A thin steel strip, 75 mm wide and 0.1 mm thick, seals the top of a clean-room slide and is held at both ends by this part. It is drawn taut with 10 N and must lie flat across its whole width. Measured from the body's end and the strip's centre line, the anchor below has M4 threads 10 mm in and 23 mm to each side; the strip has slots there, 10 mm long and 6 mm wide. The strip lies in a shallow recess 76.4 mm wide. In a crash the carriage's cover can come within 22 mm of the body's end. The top is exposed and wiped with solvent, so nothing should catch a cloth. 800 a year, two to a slide.

To hold the strip flat, the clamp covers its full 75 mm, which still drops into the 76.4 mm recess. It is 20 mm long, so the carriage's cover stops 2 mm short of it even in a crash.

The screws must sit flush for wiping. An M4 countersink is 2.2 mm deep here, and a 4 mm plate leaves 1.8 mm of straight hole under it. That thickness is also far stiffer than 10 N of strip tension needs, so the edge stays straight between screws 46 mm apart.

I choose 304 because it stands solvent with no coating to wear at the screw heads. The outline is flat, so it is laser-cut with the corners taken off at 2 mm, then drilled and countersunk in a jig, tumbled to remove burrs, and passivated.

CAD program (CadQuery, mm):

```python
"""Strip clamp. Origin: the middle of its underside, on the strip's centre line and 10 mm in from the body's end; x runs along the strip, z up."""

import cadquery as cq

CLEAR = {3: 3.4, 4: 4.5, 5: 5.5}  # ISO 273 medium
SINK = {3: 6.72, 4: 8.96}  # ISO 10642 heads
STRIP_W = 75
CLAMP_L = 20
CLAMP_T = 4
CLAMP_CORNER = 2
CLAMP_SCREW_Y = 23

clamp = (
    cq.Workplane("XY")
    .box(CLAMP_L, STRIP_W, CLAMP_T, centered=(True, True, False))
    .edges("|Z")
    .chamfer(CLAMP_CORNER)
    .faces(">Z")
    .workplane(origin=(0, 0, CLAMP_T))
    .pushPoints([(0, s * CLAMP_SCREW_Y) for s in (-1, 1)])
    .cskHole(CLEAR[4], SINK[4], 90)
)

result = clamp
```
